We need the bed of a small motor-driven linear stage, 1,200 a year. Measure from its idle end, its centreline and its top face.

Two guide rails, 15 wide, lie on top at 30 either side of the centreline. Their M4 screws are at 22.5, 82.5, 142.5 and 202.5, and the fitter must be able to nudge the rails parallel. A bearing block 80 wide stands at 281.5, with M5 screws at 30 either side and two 5 mm dowels at 20 either side, standing 5 out of its foot. It passes on up to 1,020 N lengthwise, 25 above the top face.

End plates close both ends, 335 apart and flush with the underside, 20 below the top. Each has M5 screws at 10 and 30 either side, 10 down, reaching 14 in, and 5 mm dowels at 20 either side, 7.5 down, standing 5 out.

Customers bolt the bed to their frames, and switches to its sides, wherever they like. Dry workshop.

Fixing points anywhere along the length call for slots, so the bed is an extrusion in 6063-T6, 80 x 20, sawn to 335 with its ends milled square. Slots at 20 mm pitch run along top and underside, with one in each side. Those at 30 either side of the centreline take the rail and block screws in slot nuts, which leaves the rails free to be set parallel.

Between the slots are four round cores, 4.2 in diameter. They lie where the plate screws come, so each only needs an M5 thread 16 deep.

Dowels need solid metal. At 20 either side the hollows stop 11.5 below the top, and a small port above each one is reamed to 5.03 at both ends for the plate dowels. The block's dowels stand in reamed holes from above: 1,020 N on two dowels over 4.2 mm is 24 MPa. All six holes are reamed in one jig, so that plates and block line up.

The model, in build123d:

```python
"""Base, stood on its idle end: z runs up its length, x across from the centreline, and its top face is at y = 10."""

from build123d import *

LEAD_IN = 0.3
DOWEL_D = 5
DOWEL_SEAT = 7
DOWEL_SLIP = 5.03
WIDTH, BASE_H, BASE_L, BASE_R = 80, 20, 335, 1.5
CELL = 20
CORE_X = [CELL * (i - 1.5) for i in range(4)]
CORE_D, CORE_THREAD = 4.2, 16
SLOT_MOUTH, SLOT_STEP, SLOT_LIP = 6.2, 0.5, 1.8
SLOT_W, SLOT_KNEE, SLOT_DEPTH = 11, 3.4, 6.1
WEB, DIE_R = 1.5, 0.4
PORT_X, PORT_Z = (-CELL, CELL), 12.5  # two ports over the outer hollows take the dowels
PORT_FLOOR = BASE_H - PORT_Z + DOWEL_D / 2 + WEB  # from the top face down to the hollow under a port
BLOCK_Y = 274
BLOCK_T = 15
FOOT_Y = BLOCK_Y + BLOCK_T / 2
MAX = (Align.CENTER, Align.CENTER, Align.MAX)
FOOT_DOWELS = [(x, 0) for x in PORT_X]
BASE_PORTS = [(x, PORT_Z - BASE_H / 2) for x in PORT_X]


def top(z):
    """A face that looks up, at height z."""
    return Plane.XY.offset(z)


def underside(z=0):
    """A face that looks down; x stays as it is and y turns round."""
    return Plane(origin=(0, 0, z), x_dir=(1, 0, 0), z_dir=(0, 0, -1))


def flipped(points):
    return [(x, -y) for x, y in points]


def holes(face, points, d, depth, lead_in=LEAD_IN):
    """Flat-bottomed holes with chamfered mouths, sunk into the part being built."""
    with Locations(face), Locations(*points):
        Cylinder(d / 2, depth, align=MAX, mode=Mode.SUBTRACT)
        if lead_in:
            Cone(d / 2, d / 2 + lead_in, lead_in, align=MAX, mode=Mode.SUBTRACT)


def symmetric(half):
    """A closed outline from its right half."""
    return half + [(-x, y) for x, y in reversed(half)]


def base_section():
    """Four cores, ten T-slots, three hollows and two dowel ports; the origin is in the middle."""
    mouth, face, core = SLOT_MOUTH / 2, BASE_H / 2, BASE_H / 2 - SLOT_DEPTH
    floor = SLOT_W / 2 - (SLOT_DEPTH - SLOT_KNEE)
    neck = (CELL - SLOT_W) / 2 - WEB
    hollow = [(neck, face - SLOT_LIP), (neck, floor + CELL / 2 - core - neck), (CELL / 2 - core, floor)]
    with BuildSketch() as slot:
        Polygon(*symmetric([(floor, core), (SLOT_W / 2, face - SLOT_KNEE), (SLOT_W / 2, face - SLOT_LIP), (mouth, face - SLOT_LIP),
                            (mouth, face - SLOT_STEP), (mouth + SLOT_STEP, face - SLOT_STEP), (mouth + SLOT_STEP, face + 1)]), align=None)
        fillet(slot.vertices().filter_by_position(Axis.Y, 0, face - 1), DIE_R)
    with BuildSketch() as void:
        Polygon(*symmetric(flipped(hollow) + hollow[::-1]), align=None)
        fillet(void.vertices(), DIE_R)
    with BuildSketch() as low_void:
        Polygon(*symmetric(flipped(hollow) + [(CELL / 2 - core, face - PORT_FLOOR)]), align=None)
        fillet(low_void.vertices(), DIE_R)
    with BuildSketch() as section:
        RectangleRounded(WIDTH, BASE_H, BASE_R)
        with Locations(*[Location((x, 0), turn) for x in CORE_X for turn in (0, 180)], Location((CORE_X[0], 0), 90), Location((CORE_X[-1], 0), -90)):
            add(slot.sketch, mode=Mode.SUBTRACT)
        add(void.sketch, mode=Mode.SUBTRACT)
        with Locations(*FOOT_DOWELS):
            add(low_void.sketch, mode=Mode.SUBTRACT)
        with Locations(*[(x, 0) for x in CORE_X], *BASE_PORTS):
            Circle(CORE_D / 2, mode=Mode.SUBTRACT)
    return section.sketch


section = base_section()
deck = Plane(origin=(0, BASE_H / 2, FOOT_Y), x_dir=(1, 0, 0), z_dir=(0, 1, 0))
with BuildPart() as base:
    extrude(section, amount=BASE_L, dir=(0, 0, 1))
    for end, ports in ((top(BASE_L), BASE_PORTS), (underside(), flipped(BASE_PORTS))):
        holes(end, [(x, 0) for x in CORE_X], 5, CORE_THREAD)
        holes(end, ports, DOWEL_SLIP, DOWEL_SEAT)
    holes(deck, FOOT_DOWELS, DOWEL_SLIP, PORT_FLOOR + 1)

result = base.part
```
